An encoder cover closes onto a plastic base with a fixed gap of 1.5 mm, and the joint has to hold out water to IP67 and resist oil. Measured from the motor's axis, the cover's rim is a ring from 89 to 97 mm in diameter; on top it runs into a tower 39.5 mm wide outside and 35.7 mm inside, which reaches 65 mm outside and 60 mm inside. Four lugs, out to 51 mm from the axis, take screws at (45, −29), (29, 45), (−45, 29) and (−29, −45), each surrounded by a 6 mm round stop that sets the gap. A lip on the base, 88.4 mm in diameter, stands up through the seal and centres the cover. The two faces may be 0.1 mm out. One seal per motor makes 20,000 a year.

The gap is fixed, so the sheet's thickness sets the squeeze. At 2 mm it closes by 0.5. If the sheet is 0.2 thin and the faces are 0.1 out, 0.2 is still left; 1.6 sheet could lose contact. Soft nitrile resists the oil and asks little force of four small screws.

It is cut in one piece from sheet on a steel-rule die, with no joint to leak.

The outline runs 0.4 outside the cover's foot, and ends flush with it at the top of the tower. The round opening is 89, and the tower's opening is 33.6 wide and reaches 60, so rubber covers the full width of the ring and of the tower's side walls. Those walls are only (39.5 − 35.7)/2 = 1.9 thick, the place to watch in the leak test.

Holes of 7 clear the 6 mm stops, so no rubber is trapped on top of them. Between each hole and the round opening 5.5 of gasket remains, which keeps the screws outside the seal.

The part in CadQuery (millimetres):

```python
"""Cover gasket."""

from math import hypot, radians, tan
import cadquery as cq

BLEND_R = 3
COVER_FROM = 120
COVER_TO = 161
TOWER_TOP = 65
GASKET_T = 2
STOP_D = 6
STOP_PLAY = 1
CUP_DRAFT = 0.8
COVER_L = COVER_TO - COVER_FROM
FOOT_R = 48.5
MOUTH_R = 44.5
LUG_OUT = 51
LUG_LONG = 33.5
LUG_SHORT = 23.5
LUG_SCREW = (45, -29)
TOWER_W = 38.4
TOWER_WALL = 2.4
TOWER_ROOF = 5
BARRIER_EDGE = 0.6


def lean(height, angle):
    return height * tan(radians(angle))


def pinwheel(x, y):
    return [(x, y), (-y, x), (-x, -y), (y, -x)]


COVER_SCREWS = pinwheel(*LUG_SCREW)


def rounded_plate(width, height, radius, center):
    return (
        cq.Workplane("XY")
        .center(*center)
        .rect(width, height)
        .extrude(GASKET_T)
        .edges("|Z")
        .fillet(radius)
    )


def cover_foot(grow=0):
    """Plate with the outline of the cover's foot: four lugs in a pinwheel."""
    foot = cq.Workplane("XY").circle(FOOT_R + grow).extrude(GASKET_T)
    for turn in range(0, 360, 90):
        short = TOWER_W / 4 if turn == 90 else LUG_SHORT  # the upper lug ends in the tower
        lug = rounded_plate(
            LUG_OUT + grow,
            LUG_LONG + short + 2 * grow,
            3.2,
            ((LUG_OUT + grow) / 2, (short - LUG_LONG) / 2),
        )
        foot = foot.union(lug.rotate((0, 0, 0), (0, 0, 1), turn))

    def blended(edge):
        c = edge.Center()
        on_foot = abs(hypot(c.x, c.y) - FOOT_R - grow) < 1e-4
        return on_foot and (abs(c.x) > TOWER_W / 2 or c.y < 0)

    foot = foot.edges("|Z").filter(blended).fillet(BLEND_R - grow)
    tower = rounded_plate(
        TOWER_W + 2 * lean(COVER_L, CUP_DRAFT) + 2 * grow,
        TOWER_TOP,
        1.5,
        (0, TOWER_TOP / 2),
    )
    return foot.union(tower)


mouth = cq.Workplane("XY").circle(MOUTH_R).extrude(GASKET_T)
tower_opening = rounded_plate(
    TOWER_W - 2 * TOWER_WALL,
    TOWER_TOP - TOWER_ROOF,
    2,
    (0, (TOWER_TOP - TOWER_ROOF) / 2),
)
stops = (
    cq.Workplane("XY")
    .pushPoints(COVER_SCREWS)
    .circle((STOP_D + STOP_PLAY) / 2)
    .extrude(GASKET_T)
)

gasket = (
    cover_foot(BARRIER_EDGE - 0.2)
    .cut(mouth.union(tower_opening))
    .cut(stops)
)

result = gasket
```
